Each wheel of a glass panel's carriage turns on a ball bearing of 5 mm bore and 5 mm width, and this pin carries the bearing and ties together the two plates beside it. Measured from the wheel's mid-plane, each plate lies from 2.5 to 4 mm out around a 4.1 mm hole, at the bottom of an outside recess that is 7.1 mm wide at its floor and 1.5 mm deep. Nothing may stand out of that recess. The load is 225 N across the pin, always from the same side, and 90 N along it in wind. The joint is permanent and the place is wet. 80,000 a year.

The inner ring stands still under a load from one side, so it may slide on. The seat is ground to 4.99 mm h6 and needs no press.

The seat is 5 mm long, and its shoulders set the plates' distance. Beyond them the pin drops to 4 mm and passes through the plates. The ends are rolled over into rims 6 mm across and 0.7 mm thick, which lie within the recesses. They are hollow, 2.8 mm wide, so they form easily, and the hollow stops 0.5 mm short of the seat, so setting doesn't swell it.

The blank is cold headed from 304 wire. Seat length and bearing width both scatter, so a ring may have slight end play or be nipped.

The model, in FreeCAD:

```python
"""Axle. Its shoulders space the rocker plates; only the thin, hollow ends are rolled over, so it doesn't swell in the bearing."""

import FreeCAD as App
import Part
from FreeCAD import Vector

BORE = 5
BEARING_W = 5
ROCKER_T = 1.5
AXLE_D, AXLE_GRIP = BORE - 0.01, BEARING_W + 2 * ROCKER_T  # the seat is ground to h6 on this size: the standing inner ring slides on
TENON_D, HOLLOW_D, HOLLOW_L, RIM_D, RIM_H = 4, 2.8, 1, 6, 0.7  # the hollow ends within the rocker plate

rim = Part.makeCylinder(RIM_D / 2, RIM_H, Vector(0, 0, AXLE_GRIP / 2))
top_edges = [e for e in rim.Edges if e.BoundBox.ZMin > AXLE_GRIP / 2 + RIM_H / 2]
rim = rim.makeFillet(0.4, top_edges)

tenon = Part.makeCylinder(TENON_D / 2, AXLE_GRIP / 2)
hollow = Part.makeCylinder(HOLLOW_D / 2, RIM_H + HOLLOW_L, Vector(0, 0, AXLE_GRIP / 2 - HOLLOW_L))
seat = Part.makeCylinder(AXLE_D / 2, BEARING_W / 2)
half = tenon.fuse(rim).cut(hollow).fuse(seat)

result = half.fuse(half.mirror(Vector(0, 0, 0), Vector(0, 0, 1)))
Part.show(result)
```
